This is the bottom housing of a 9.5 kg mains-powered laboratory instrument, 1,500 a year, wiped with ethanol. From a datum on the centreline at bench level, y rearward, a chassis stands at z 38.8 on four M4 screws from below at x ±86, y −36 and 130; its rear panel, with inner face at y 168.3, is pushed forward whenever a plug goes in. The upper shell comes down on four 9.5 mm bosses with M4 inserts, ending at z 164 (x ±128.5, y 14) and z 173.8 (x ±101, y −124), and its lower edge runs at z 16 along the sides behind y −58; ahead of that it climbs to a corner at y −107.5, z 129, rounded at 18 mm, and falls to z 109 at the nose. A 120 mm fan centred at y 42 draws air from below through an annulus of 8,200 mm², and its screws, 52.5 mm either way from its centre, must be reachable. A power supply's fan, at x −118, y 102, z 107, blows warm air sideways at the shell's wall, and this air must get out below as well as through slots in the rear panel. Four rubber feet, 40 mm across and 11 mm high, go underneath, each on a 4.2 mm tapping screw that reaches 11 mm into the base.

The base has to join shell, chassis and feet, and let air in. I mould it in PC-ABS V0, which resists flame beside mains parts, with walls of 2.8 mm.

Four towers rise to the shell's bosses. Each ends in a cup 3 mm deep, 9.9 mm wide at its floor and flared, so the shell finds its place without being watched. The towers are bored from below to within 2.8 mm of the cup, which keeps their walls near 2.5 mm and gives the screw head a seat.

Under the fan, 45 slots of 41 x 4.5 mm open about 8,100 mm², nearly the fan's own annulus. More slots follow the curved chin, and eight let the supply's air out. Four 7 mm holes pass a driver to the fan screws.

Three ribs stand about 0.3 mm inside the rear panel and back it up against a plug. Four round legs, 39 mm across at the foot, take the feet.

The part in build123d (millimetres):

```python
"""Base."""

import math
from functools import cache
from build123d import *

def sin(a): return math.sin(math.radians(a))


def cos(a): return math.cos(math.radians(a))


def tan(a): return math.tan(math.radians(a))


def both(*spots): return [(s * x, y) for x, y in spots for s in (1, -1)]


LOW = Align.CENTER, Align.CENTER, Align.MIN
WALL, DRAFT, SEAM = 2.8, 0.6, 0.4
COVE = 1.2
SHUT_OFF = 3
REAR = 172.5
LEDGE = 177
NOSE_TURN = 10.5
CORNER_R = 22
SKIRT = 16
PEAK_Y = -76.5
PEAK_Z = 219.5
FACE_SLOPE = 32
CHEEK, CHEEK_R = ((-210, 105.5), (-107.5, 129), (-58, SKIRT)), 18
MID = 42
FLOOR, BASE_RIM = 36, 42
HULL = ((FLOOR, -104, 124, 40, 50), (41, -120, 130, 60, 52), (54, -138, 135, 110, 55), (70, -162, 139, 190, 58.5), (85, -184, 142, 270, 61), (94, -193, 143.3, 300, 62), (102, -195.9, 143.8, 310, 62), (134, -196.3, 144.2, 310, 62))
LEGS, LEG_D, FOOT_H = both((113, -90), (121.5, 148)), 40, 11
TOWERS = both((128.5, 14), (101, -124))
REAR_STOPS = (-52, -8, 60)
SHEET = 1.5
PANEL_Y = 169.8
CHASSIS_SCREWS = both((86, -36), (86, 130))
FAN_PITCH = 105


def face_z(y):
    return PEAK_Z + (y - PEAK_Y) * tan(FACE_SLOPE)


def tower_top(y):
    return face_z(y) - 16 if y < PEAK_Y else LEDGE - 13


def coved(part, *spots):
    """The part with the run of edges next to each spot rounded, right and left."""
    return part.fillet(COVE, [part.edges().sort_by_distance((s * x, y, z))[0] for x, y, z in spots for s in (1, -1)])


def post(x, y, d, z0, z1, draft=DRAFT):
    """A boss or hole, d across at z0 and wider by its draft at z1."""
    return Solid.make_cone(d / 2, d / 2 + abs(z1 - z0) * tan(draft), abs(z1 - z0), Plane((x, y, z0), z_dir=(0, 0, z1 - z0)))


def slab(w, l, r, z0, z1, draft=DRAFT, at=(0, 0)):
    """A rounded block, w x l at z0 and wider by its draft at z1."""
    with BuildPart() as block:
        with BuildSketch(Plane((*at, z0))):
            RectangleRounded(w, l, r)
        if draft:
            more = abs(z1 - z0) * tan(draft)
            with BuildSketch(Plane((*at, z1))):
                RectangleRounded(w + 2 * more, l + 2 * more, r + more)
            loft(ruled=True)
        else:
            extrude(amount=z1 - z0)
    return block.part


def across(points, half=200, rounds=()):
    """A side outline drawn across the body; rounds: (corner, radius)."""
    with BuildPart() as prism:
        with BuildSketch(Plane.YZ) as side:
            Polygon(*points, align=None)
            for k, r in rounds:
                fillet(side.vertices().sort_by_distance((*points[k], 0))[0], r)
        extrude(amount=half, both=True)
    return prism.part


def plan(z, front, half, flank_r, turn, rear, rear_r, grow=0):
    """The body from above: bowed nose, round corner, flank, straight side, rear corner."""
    nose_r = (half - CORNER_R * (sin(turn) - sin(NOSE_TURN)) - flank_r * (1 - sin(turn))) / sin(NOSE_TURN)
    start = ((nose_r + grow) * sin(NOSE_TURN), front + nose_r - (nose_r + grow) * cos(NOSE_TURN))
    with BuildSketch() as outline:
        with BuildLine():
            corner = JernArc(start, (cos(NOSE_TURN), sin(NOSE_TURN)), CORNER_R + grow, turn - NOSE_TURN)
            flank = JernArc(corner @ 1, corner % 1, flank_r + grow, 90 - turn)
            side = Line(flank @ 1, (half + grow, rear - rear_r))
            end = JernArc(side @ 1, (0, 1), rear_r, 90)
            mirror(about=Plane.YZ)
            Line(end @ 1, (-(end @ 1).X, rear))
            ThreePointArc((-start[0], start[1]), (0, front - grow), start)
        make_face()
    return Pos(Z=z) * outline.face()


def under_seam(more):
    """All that lies below the seam between shell and base."""
    (y0, z0), (y1, z1), (y2, z2) = CHEEK
    return across([(y0, z0 + more), (y1 + 0.6 * more, z1 + 1.2 * more), (y2 + 0.7 * more, z2 + more), (260, z2 + more), (260, -60), (y0, -60)], rounds=[(1, CHEEK_R + more)])


def over_base(more):
    """All that lies above the base's rim."""
    with BuildPart() as room:
        with Locations((0, 0, SKIRT)):
            Box(500, 560, 260, align=LOW)
        add(under_seam(-SEAM - more), mode=Mode.SUBTRACT)
        with BuildSketch(Plane.XY.offset(BASE_RIM - more)):
            Polygon(*both((138.5, -80))[::-1], (140.5, -66), (140.5, -56), (144, -20), (144, 200), (-144, 200), (-144, -20), (-140.5, -56), (-140.5, -66), align=None)
        extrude(amount=-BASE_RIM, taper=-SHUT_OFF, mode=Mode.SUBTRACT)
        with Locations((0, -240, 0)):
            Box(500, 80, CHEEK[0][1] - SEAM - more, align=LOW, mode=Mode.SUBTRACT)
    return room.part


@cache
def base_body(inset):
    with BuildPart() as side:
        with BuildSketch(Plane.XY.offset(SKIRT + inset)) as sill:  # the cheek runs on rearward as a sill inside the shell's side
            corners = [(95, -84), (120, -106), (133.5, -102), (141, -82), (146.3, -59), (139.5, -59), (142.5, -15), (142.5, 170), (95, 170)]
            Polygon(*corners, align=None)
            for k, r in ((0, 8), (1, 12), (2, 9), (3, 120), (7, 21), (8, 8)):
                fillet(sill.vertices().sort_by_distance((*corners[k], 0))[0], r)
            if inset:
                offset(amount=-inset, kind=Kind.INTERSECTION)
        extrude(amount=116, taper=-DRAFT)
        if inset == WALL:
            fillet(side.edges().group_by(Axis.Z)[0], COVE)
        add([post(x, y, LEG_D - 1 - 2 * inset, FOOT_H + inset, 72 if y < 0 else SKIRT + 6, 1) for x, y in LEGS if x > 0])
        if inset == WALL:
            fillet(side.edges().group_by(Axis.Z)[0], COVE)
    with BuildPart() as body:
        lift = lambda z: inset * min(1, max(0, (112 - z) / 30)) * (1 if z == FLOOR else 0.75)
        rows = [plan(z + lift(z), front, half, flank_r, turn, REAR - 3.5 + (z - FLOOR) * tan(DRAFT) - inset, 20, -inset * (0.3 if z == FLOOR else 0.75 if z < 90 else 1)) for z, front, half, flank_r, turn in HULL]
        loft(rows[:-1])
        loft(rows[-2:], ruled=True)
        add([side.part, side.part.mirror(Plane.YZ)])
    return body.part


@cache
def make_base():
    with BuildPart() as towers:
        add([post(x, y, 14, tower_top(y) + 3, SKIRT) for x, y in TOWERS])
        add([post(x, y, 9.9, tower_top(y), tower_top(y) + 3, 12) for x, y in TOWERS], mode=Mode.SUBTRACT)  # cups that lead the shell's bosses in
        add([post(x, y, 9, FOOT_H + 14, FOOT_H) for x, y in LEGS])
        add(base_body(WALL - 1) + slab(280, 280, 5, 125, LEDGE, 0), mode=Mode.INTERSECT)
    with BuildPart() as base:
        add(coved(base_body(0), (95, MID, FLOOR)))
        add(base_body(WALL), mode=Mode.SUBTRACT)
        add(over_base(0), mode=Mode.SUBTRACT)
        add(towers.part)
        roots = [(x + 8, y, 57 if y < 0 else SKIRT + WALL) for x, y in TOWERS[::2]] + [(x + 4.5, y, FOOT_H + WALL) for x, y in LEGS[::2]]
        add(coved(base.part, *roots), mode=Mode.REPLACE)
        add([slab(2, 10, 0.3, FLOOR + 1, BASE_RIM + 10, -DRAFT, (x, PANEL_Y - SHEET - 5.2)) for x in REAR_STOPS])
        add([post(x, y, 9, tower_top(y) - WALL, 0) for x, y in TOWERS], mode=Mode.SUBTRACT)
        with Locations([(x, y, FOOT_H) for x, y in TOWERS + CHASSIS_SCREWS]):
            Cylinder(2.25, 170, align=LOW, mode=Mode.SUBTRACT)
        add([post(x, y, 3.2, FOOT_H + 12, FOOT_H) for x, y in LEGS], mode=Mode.SUBTRACT)
        with BuildSketch(Plane.XY.offset(FLOOR - 1)):
            for row in range(7):  # intake slots follow the bow of the chin
                spans = ((-86, -66), (-60, -40), (-34, -14), (-9, 9), (14, 34), (40, 60), (66, 86)) if row == 0 else ((-86, -32), (-27, 27), (32, 86)) if row % 2 else ((-86, -62), (-57, -3), (3, 57), (62, 86))
                for x0, x1 in spans:
                    SlotArc(Edge.make_three_point_arc(*[(x, -180 + 9 * row + x * x / 1000) for x in (x0 + 1.5, (x0 + x1) / 2, x1 - 1.5)]), 3.6)
            with Locations((0, MID)), GridLocations(46, 9, 3, 15):  # under the fan
                SlotOverall(41, 4.5)
            with Locations(FAN_SCREWS):  # a driver reaches the fan's screws
                Circle(3.5)
        extrude(amount=70, mode=Mode.SUBTRACT)
        with BuildSketch(Plane((-118.5, 91, SKIRT))), GridLocations(0, 9, 1, 8):  # the supply's air leaves here and at the rear
            SlotOverall(34, 4.5)
        extrude(amount=WALL, mode=Mode.SUBTRACT)
    return base.part


FAN_SCREWS = [(x, MID + y) for x, y in both((FAN_PITCH / 2, -FAN_PITCH / 2), (FAN_PITCH / 2, FAN_PITCH / 2))]

result = make_base()
```
